At the tail of a racing quadcopter, a screw-on video antenna needs a firm upright mount. Heights are from the deck and x from the centre line; the mount's front face is 40.5 mm behind the craft's centre.

The antenna's socket has a 6.35 mm threaded barrel on the centre line at height 38.5, with a flange in front and a nut behind, both 8 mm across flats. Below lies a 2 mm cross plate with its top at 11.4; it has a 2.2 mm wide slot for a tab from x -3.5 to 3.5. Two screw heads, 5.7 mm across and 1.65 mm high, stand on it at x ±10.4, their centres 2 mm behind the mount's front face. On each side stands an upright, 2 mm thick, with its inner face at x ±13.5 and a 2.2 mm slot for a tab from height 37 to 39.4. The canopy's roof passes over at 44.7.

The antenna reaches 57.5 mm rearward, and a knock may put 5 N on its tip, up or down. We build 2,000 a year.

Leverage decides the shape. 5 N at 57.5 mm is 290 N mm, and the two side tabs alone, only 2.4 mm high, would let the plate rock. So I run a stem down to the cross plate. Its foot sits about 28 mm below the side tabs, and the knock becomes roughly 10 N there.

All three slots suit a 2 mm sheet, so the plate is routed from phenolic laminate. The stem is 14 mm wide, which leaves 0.55 mm to the screw head on each side, and flares to the full 27 mm between the uprights just below the socket. The foot's tab goes 1.7 mm into the 2 mm cross plate, so it does not stand out beneath.

The hole is 6.5 mm for the 6.35 mm barrel. The top edge is at 43.3, which backs the nut's corners, 4.6 mm from the axis, and stays under the canopy. Reliefs of 1 mm radius at the tabs' roots let every shoulder bear flat.

The model, in CadQuery:

```python
"""Antenna plate. Lies flat: y is the height above the deck."""

import math

import cadquery as cq

PLATE_T = 2
RELIEF_R = 1  # at the root of each tab, and the least inside radius of a routed plate
POD_X = 13.5  # inner face of a side plate
BRIDGE_H = 9.4
BULKHEAD_TAB = (37, 39.4)
BULKHEAD_STEM, BULKHEAD_FOOT = 7, (-3.5, 3.5)  # half width of the stem, and its tab in the bridge, which takes the whip's leverage
BULKHEAD_OUTLINE = [(BULKHEAD_STEM, BRIDGE_H + PLATE_T, 0), (BULKHEAD_STEM, 27, 4), (POD_X, 33, 0), (POD_X, BULKHEAD_TAB[1], 0), (9, BULKHEAD_TAB[1], 3), (4, 43.3, 3)]  # half of it: x, height, corner radius
WHIP_H = 38.5
SMA_D = 6.35

foot_corner = (BULKHEAD_FOOT[1], BRIDGE_H + 0.3, 0.5)
tab_corners = [(POD_X + PLATE_T, y, 0.3) for y in BULKHEAD_TAB]  # a tab through each side plate
stem_foot, stem_top, shoulder, _, neck, top = [p[:2] for p in BULKHEAD_OUTLINE]

# Round notches in the shoulders, so that a tab's root has no fillet to foul its slot.
plate = (
    cq.Workplane("XY")
    .moveTo(0, foot_corner[1])
    .lineTo(*foot_corner[:2])
    .lineTo(BULKHEAD_FOOT[1], BRIDGE_H + PLATE_T)
    .threePointArc(
        (BULKHEAD_FOOT[1] + RELIEF_R, BRIDGE_H + PLATE_T + RELIEF_R),
        (BULKHEAD_FOOT[1] + 2 * RELIEF_R, BRIDGE_H + PLATE_T),
    )
    .lineTo(*stem_foot)
    .lineTo(*stem_top)
    .lineTo(*shoulder)
    .lineTo(POD_X, BULKHEAD_TAB[0] - 2 * RELIEF_R)
    .threePointArc(
        (POD_X - RELIEF_R, BULKHEAD_TAB[0] - RELIEF_R),
        (POD_X, BULKHEAD_TAB[0]),
    )
    .lineTo(*tab_corners[0][:2])
    .lineTo(*tab_corners[1][:2])
    .lineTo(*neck)
    .lineTo(*top)
    .lineTo(0, top[1])
    .mirrorY()
    .extrude(PLATE_T)
)

for x, y, r in [*BULKHEAD_OUTLINE, foot_corner, *tab_corners]:
    if r:
        plate = (
            plate.edges("|Z")
            .filter(lambda e: math.hypot(abs(e.Center().x) - x, e.Center().y - y) < 0.01)
            .fillet(r)
        )

result = plate.cut(
    cq.Workplane("XY").center(0, WHIP_H).circle(SMA_D / 2 + 0.075).extrude(PLATE_T)
)
```
